- Closes the rear of a feeding arm's forearm, behind the elbow axis, against fingers and spilt soup.
- Datum: the elbow axis and the forearm's middle plane.
- In front: the forearm shell, which ends 4 mm behind the axis at an outer radius of 34.9 mm. The outline should carry on smoothly.
- Inside: an aluminium housing of 32.6 mm radius, 52 mm wide, whose back is 15 mm behind the axis. A 44 × 28 mm circuit board with plugs stands behind it, to about 28 mm.
- At the sides: bearing caps of 14 mm radius end 29 mm from the middle. Link hubs of 12 mm radius begin at 30 mm and the links themselves at 35 mm, and they swing through 124°.
- A 3.5 mm cable enters from below through a bought split bushing, which needs an 8 mm hole in a 2 mm wall. The cable already has its plugs on.
- Quantity: 20 a year.

The cap is a domed shell with flat cheeks, made 20 times a year. It is sintered in PA12, which needs no mould, and painted white.

The wall is 2 mm, thinning to 1.4 mm over the housing's back edge, and the dome ends 43 mm behind the axis, which leaves room for the board's plugs and the bends of their leads. The cheeks lie 30 mm from the middle, 5 mm inside the swinging links, and run into the dome with 7 mm rounds. A notch of 14.5 mm radius clears the bearing caps by 0.5 mm.

Near the notch the cheeks thicken inward to 3.8 mm, as far as 17 mm behind the axis. They lie 0.2 mm from the housing and close the gap through which soup or a finger could get in.

Below, a flat 13 mm boss gives the bushing its seat. A 3.8 mm slit runs from its hole to the front edge, so the cable is laid in sideways with its plugs on. Between the bushing's 10 mm head and the housing's back, 3 mm of the slit's length would stay open beside the circuit board, and soup that runs back along the forearm's underside could get in. So once the bushing is in, this opening of 3.8 × 3 mm is filled with neutral-cure silicone, which gives off no acetic acid to corrode the board. The filling runs on 2 mm over the housing, so that it seals against the edge. It is cut out before the cap comes off, since the cable leaves by the same slit, and is renewed afterwards. Two countersunk M2 screws go into the housing's rim.

The model, in FreeCAD:

```python
"""Elbow cap."""

import math
import FreeCAD as App
import Part
from FreeCAD import Vector

X, Y, Z = Vector(1, 0, 0), Vector(0, 1, 0), Vector(0, 0, 1)
ORIGIN = Vector(0, 0, 0)

PRINT_GAP = 0.2
CLEAR = {1.6: 1.8, 2: 2.4, 2.2: 2.5, 3: 3.4, 4: 4.5}
SUNK_HEAD = 2.24  # ISO 10642 head, in diameters
WALL = 2  # of the printed shells
BUSHING_HOLE = 8
BUSHING_BOSS, BUSHING_ROOM, BUSHING_SLIT = (13, 10), 10, (3.8, 30)  # the bus is laid in through the slit, with its plugs on
JOINT_HALF = 26
ELBOW_R = 32.6
ELBOW_BACK = -15
FOREARM_SKIN = ((-190, 24), (-170, 24.9), (-140, 27.6), (-105, 31.4), (-70, 34.6), (-35, 36), (4, 34.9), (15, 34.2), (29, 28.3), (39.5, 15.5), (43, 0))  # y, radius
ELBOW_SEAM = 4
CAP_NOTCH = 14.5
CAP_CHEEK = 30
CAP_BLEND = 7
CAP_SCREW_Y, CAP_SCREW_R, CAP_SCREW_ANGLES = 10, 34.6, (242, 298)
CAP_LIP_Y = 17  # so far the cap's cheeks are thickened, and lie against those of the housing
CAP_BUSHING = Vector(0, 23, -34)  # once the bushing is in, silicone fills the slit from its head to the housing


def block(x, y, z):
    return Part.makeBox(abs(x[1] - x[0]), abs(y[1] - y[0]), abs(z[1] - z[0]), Vector(min(x), min(y), min(z)))


def countersunk(d, depth, above):
    """A clearance hole for a countersunk screw; above: how far the head's room runs out of a curved face."""
    head, clear = SUNK_HEAD * d / 2, CLEAR[d] / 2
    corners = [(0, above), (0, -depth), (clear, -depth), (clear, clear - head), (head, 0), (head, above), (0, above)]
    profile = Part.Face(Part.makePolygon([Vector(r, 0, z) for r, z in corners]))
    return profile.revolve(ORIGIN, Z, 360)


def spline(points, first, last):
    """A smooth cubic curve through points, by chord length, with first and last as its end derivatives."""
    steps = [a.distanceToPoint(b) for a, b in zip(points, points[1:])]
    n = len(steps)

    # derivatives at the points, for continuous curvature
    slopes, factors = [first], [0.0]
    for i in range(1, n):
        h, k = steps[i - 1], steps[i]
        right = ((points[i] - points[i - 1]) * (k / h) + (points[i + 1] - points[i]) * (h / k)) * 3
        pivot = 2 * (h + k) - k * factors[-1]
        slopes.append((right - slopes[-1] * k) * (1 / pivot))
        factors.append(h / pivot)
    slopes.append(last)
    for i in reversed(range(1, n)):
        slopes[i] = slopes[i] - slopes[i + 1] * factors[i]

    poles = [points[0], points[0] + first * (steps[0] / 3)]
    for i in range(1, n):
        a = points[i] + slopes[i] * (steps[i] / 3)
        b = points[i + 1] - slopes[i + 1] * (steps[i] / 3)
        poles.append(a + (a - b) * (steps[i - 1] / steps[i]))
    poles += [points[n] - last * (steps[-1] / 3), points[n]]

    knots = [0.0]
    for step in steps:
        knots.append(knots[-1] + step)
    curve = Part.BSplineCurve()
    curve.buildFromPolesMultsKnots(poles, [4] + [1] * (n - 1) + [4], knots, False, 3)
    return curve


def skin(rows, wall=0.0):
    """A smooth body of revolution about Y through rows (y, radius); with a wall, the room inside it."""
    points = [Vector(r, y, 0) for y, r in rows]
    line = spline(points, Y, -X)
    if wall:
        length = line.length()
        points = []
        for k in range(31):
            point, way = line.getD1(line.parameterAtDistance(k / 30 * length, line.FirstParameter))
            way.normalize()
            points.append(point + Z.cross(way) * wall)
        points[-1].x = 0  # the curve ends on the axis
        line = spline(points, Y, -X)
    start, end = points[0], points[-1]
    foot = Vector(0, start.y, 0)
    outline = Part.Wire([line.toShape(), Part.makeLine(end, foot), Part.makeLine(foot, start)])
    body = Part.Face(outline).revolve(ORIGIN, Y, 360)
    return body.rotated(ORIGIN, Y, 90)


def bushing_boss(place, rows):
    """The flat seat of a strain-relief bushing, on the skin through rows."""
    d, depth = BUSHING_BOSS
    return Part.makeCylinder(d / 2, depth, place, Z).cut(skin(rows, WALL / 2))


def bushing_hole(place):
    """A bushing's hole, with room for its barb behind one wall's thickness, and a slit toward -Y."""
    (slit, reach), depth = BUSHING_SLIT, BUSHING_BOSS[1]
    return [
        Part.makeCylinder(BUSHING_ROOM / 2, depth - WALL, place + Z * WALL, Z),
        Part.makeCylinder(BUSHING_HOLE / 2, 2 * WALL, place - Z * WALL, Z),
        block((-slit / 2, slit / 2), (place.y - reach, place.y), (place.z - WALL, place.z + depth)),
    ]


FAR = (-300, 300)  # a cutter that is open on both sides

room = skin(FOREARM_SKIN, WALL)
room = room.fuse(Part.makeCylinder(ELBOW_R + PRINT_GAP, -ELBOW_BACK + PRINT_GAP, ORIGIN, Y))
room = room.common(block((WALL - CAP_CHEEK, CAP_CHEEK - WALL), FAR, FAR))
for side in (-1, 1):
    room = room.cut(block((side * (JOINT_HALF + PRINT_GAP), side * CAP_CHEEK), (FAR[0], CAP_LIP_Y), FAR))
room = room.removeSplitter()

cap = skin(FOREARM_SKIN).common(block((-CAP_CHEEK, CAP_CHEEK), (ELBOW_SEAM, FAR[1]), FAR))
# the curved edges of the two flat cheeks
cheeks = [f for f in cap.Faces if isinstance(f.Surface, Part.Plane) and abs(abs(f.CenterOfMass.x) - CAP_CHEEK) < 0.001]
rims = [e for f in cheeks for e in f.Edges if e.CenterOfMass.y > ELBOW_SEAM + 0.01]
cap = cap.makeFillet(CAP_BLEND, rims)
cap = cap.cut(room)
cap = cap.cut(Part.makeCylinder(CAP_NOTCH, FAR[1] - FAR[0], Vector(FAR[0], 0, 0), X))
cap = cap.fuse(bushing_boss(CAP_BUSHING, FOREARM_SKIN)).removeSplitter()
cap = cap.cut(bushing_hole(CAP_BUSHING))
for angle in CAP_SCREW_ANGLES:
    way = Vector(math.cos(math.radians(angle)), 0, math.sin(math.radians(angle)))
    screw = countersunk(2, 2 * WALL, above=1)
    screw.Placement = App.Placement(way * CAP_SCREW_R + Y * CAP_SCREW_Y, App.Rotation(Z, way))
    cap = cap.cut(screw)

result = cap.removeSplitter()
Part.show(result)
```
